One end of an awning's roller turns on this pin at up to 17 rpm, outdoors, and the pin has to come out from the outside so that the roller can be lifted away. From the bracket's outer face, inward: the bracket has a 22 mm hole, filled by a hub whose 14 mm bore runs from 0.5 to 20.5 mm; the roller's plastic end cap begins at 23 mm and has a bore that narrows to 14 mm at 38.5 mm and runs on to 66.5 mm. The pin carries up to 145 N from the cap, and 4,000 are needed a year.

The pin must pass through the hub, carry the cap beyond it and stay put, yet draw out by hand tools. It is turned from free-cutting steel 11SMnPb30 and zinc plated.

The shank is 13.7 mm, 0.3 mm under the bores, and ends at 47.5 mm, 9 mm past the narrowest place of the cap's bore. A head 26 mm across and 2 mm thick covers the bracket's 22 mm hole and stops the pin going in. On the inside there is 2.5 mm between hub and cap, enough for a 1.3 mm E-clip in a 12 mm groove, with 0.6 mm to the hub. With the clip off, the pin pulls out.

The groove is the weakest section. With the load at the very tip, 26.4 mm away, the stress is 145 × 26.4/170 = 23 MPa, so the groove costs nothing that matters. The tip has a 1 mm chamfer to find the bores.

CAD program (CadQuery, mm):

```python
"""Pivot pin, along z, which runs inward. The bracket's outer face is at z = -7.5, so the brief's distances are z + 7.5."""

import cadquery as cq

RUNNING = 0.3
CAVITY_TOP = 13
CHEEK_OUT = -7.5
PIVOT_D, PIVOT_END = 14, 40
PIVOT_CLIP_Z = CAVITY_TOP + 0.6
PIVOT_HEAD_D, PIVOT_HEAD_T = 26, 2
CLIP_GROOVE, CLIP_D, CLIP_T = 12, 23, 1.3  # DIN 6799

clip_groove = (
    cq.Workplane("XY", origin=(0, 0, PIVOT_CLIP_Z))
    .circle(CLIP_D / 2)
    .circle(CLIP_GROOVE / 2)
    .extrude(CLIP_T + 0.05)
)

pin = (
    cq.Workplane("XY", origin=(0, 0, CHEEK_OUT - PIVOT_HEAD_T))
    .circle(PIVOT_HEAD_D / 2)
    .extrude(PIVOT_HEAD_T)
    .faces(">Z")
    .workplane()
    .circle((PIVOT_D - RUNNING) / 2)
    .extrude(PIVOT_END - CHEEK_OUT)
    .faces(">Z")
    .edges()
    .chamfer(1)
    .faces("<Z")
    .edges()
    .chamfer(0.3)
    .cut(clip_groove)
)

result = pin
```
